- The left edge trim of a solar panel's tray on a toy. It keeps the panel's rear edge down and covers one terminal.
- Datum: the tray's rim plane, at the middle of its front edge; x runs back, y to the left.
- Tray: 66 mm long, side at y = 22.8. Blind holes 3 mm deep: 1.7 mm wide at (6, 21), 3 mm wide at (60.5, 19.3) and (60.5, 3.6).
- Pegs stand out from the tray's side at x = 43.5 and 50.5, their tops 2.6 mm below the rim.
- Panel: side at y = 19, rear edge at x = 54.2, board 0.3 mm below the rim. Its cells need light from low angles too.
- Terminal spring at (57.5, 11), just below the rim. Its wire leaves rearward in a ring that stands 0.4 mm above the rim.
- A mirrored trim covers the right half.
- Outdoors in the sun; fitted by hand. 60,000 a year.

The trim is one ABS moulding that parts on the face lying on the rim. Three hexagonal pegs, 2.8 mm long, press into the tray's holes, so a child fits it without tools.

Along the side it starts at y = 19.4, clear of the panel. Its inner edge slopes back from the cells, since an upright edge almost 5 mm high would shade them in low sun. Outside, a 1.6 mm skirt hangs over the tray's side, up to 6.3 mm deep at the front. From x = 27.5 back it is only 0.9 mm deep, and so stays above the pegs.

At the rear a flat cover, 2.6 mm high, reaches to 0.8 mm from the middle line. It laps the panel's rear edge by 0.6 mm, which keeps the panel from lifting, and it hides most of the spring. A slot 3 mm wide, open to the rear, lets the ring and its wire in after the trim is on. The top edge has a small slot near the front.

CAD program (FreeCAD, mm):

```python
"""Left panel rail. Here y runs to the right, so the finished rail lies at negative y."""

import math
import FreeCAD as App
import Part
from FreeCAD import Vector

DRAFT = 1.5
SMALL_BITE = 0.12  # how much wider than its hole a hexagon is over its corners, for pegs up to 3 mm
TRAY_LENGTH = 66
TRAY_HALF = 22.8
RAIL_SIDE = [(0, 0), (3.7, -6.3), (21, -6), (27.5, -0.9), (TRAY_LENGTH, -0.9), (TRAY_LENGTH, 1.8), (64.5, 3), (40, 3.8), (11, 4.8), (6, 4), (1, 1.6)]
RAIL_SLOT = (6, 9, 22.4, 23.5)  # in its top edge: from and to along x, and along y
RAIL_PEGS = [(6, 21, 1.7), (60.5, 19.3, 3), (60.5, 3.6, 3)]  # x, y and diameter
PANEL_LENGTH = 52
PANEL_WIDTH = 38
PANEL_X = 28.2
SPRING_AT = (57.5, 11, 2.8)


def across(profile, y0, y1):
    """A side view (x, z), drawn across y."""
    points = [Vector(x, y0, z) for x, z in profile]
    return Part.Face(Part.makePolygon(points + points[:1])).extrude(Vector(0, y1 - y0, 0))


def along(profile, x0, x1):
    """An end view (y, z), drawn along x."""
    points = [Vector(x0, y, z) for y, z in profile]
    return Part.Face(Part.makePolygon(points + points[:1])).extrude(Vector(x1 - x0, 0, 0))


def drafted(x0, x1, y0, y1, height, z=0, draft=DRAFT):
    """The oblong at z, raised or sunk by height and narrowing as it goes."""
    inset = abs(height) * math.tan(math.radians(draft))
    end = z + height
    side = across([(x0, z), (x1, z), (x1 - inset, end), (x0 + inset, end)], y0 - 1, y1 + 1)
    front = along([(y0, z), (y1, z), (y1 - inset, end), (y0 + inset, end)], x0 - 1, x1 + 1)
    return side.common(front)


def hex_peg(x, y, d, length, sunk=0.6):
    """A hexagonal peg pointing down, whose corners bite into a round hole of diameter d; two of them lie along y."""
    r = (d + SMALL_BITE) / 2
    wires = []
    for corner, z in [(r, sunk), (r, 0.6 - length), (0.87 * r, -length)]:
        angles = [math.radians(90 + 60 * k) for k in range(6)]
        points = [Vector(x + corner * math.cos(a), y + corner * math.sin(a), z) for a in angles]
        wires.append(Part.makePolygon(points + points[:1]))
    return Part.makeLoft(wires, True, True)


def spring_notch(x, y0, y1, height, draft):
    """The gap for the spring, open towards +x and widening upwards, with conical inner corners."""
    spread = height * math.tan(math.radians(draft))
    channel = along([(y0, 0), (y1, 0), (y1 + spread, height), (y0 - spread, height)], x, TRAY_LENGTH + 1)
    back = across([(x, 0), (x, height), (x - spread, height)], y0, y1)
    corners = []
    for y, turn in [(y0, 180), (y1, 90)]:
        cone = Part.makeCone(0, spread, height, Vector(x, y, 0), Vector(0, 0, 1), 90)
        cone.rotate(Vector(x, y, 0), Vector(0, 0, 1), turn)
        corners.append(cone)
    return channel.multiFuse([back] + corners).removeSplitter()


def make_right_panel_rail():
    """The yellow edge that holds the panel down and covers one spring; z = 0 is the tray's rim."""
    sx, sy, _ = SPRING_AT
    inner, outer, cover = PANEL_WIDTH / 2 + 0.4, TRAY_HALF + 1.7, PANEL_X + PANEL_LENGTH / 2 - 0.6

    rail = drafted(-1, TRAY_LENGTH + 1, inner, outer, 6)
    rail = rail.fuse(drafted(-1, TRAY_LENGTH + 1, TRAY_HALF + 0.1, outer, -7, draft=1)).removeSplitter()
    rail = rail.common(across(RAIL_SIDE, 0, outer + 1))
    rail = rail.cut(along([(inner - 1, 0.4), (inner + 3.5, 6.2), (inner - 1, 6.2)], -2, cover))

    spring_cover = drafted(cover, TRAY_LENGTH - 0.1, 0.8, inner + 2, 2.6, draft=10)
    spring_cover = spring_cover.cut(spring_notch(sx, sy - 1.5, sy + 1.5, 3, 10))
    rail = rail.fuse(spring_cover).removeSplitter()

    rail = rail.cut(drafted(*RAIL_SLOT, -3, 5.5))
    pegs = [hex_peg(x, y, d, 2.8) for x, y, d in RAIL_PEGS]
    return rail.multiFuse(pegs).removeSplitter()


result = make_right_panel_rail().mirror(Vector(0, 0, 0), Vector(0, 1, 0))
Part.show(result)
```
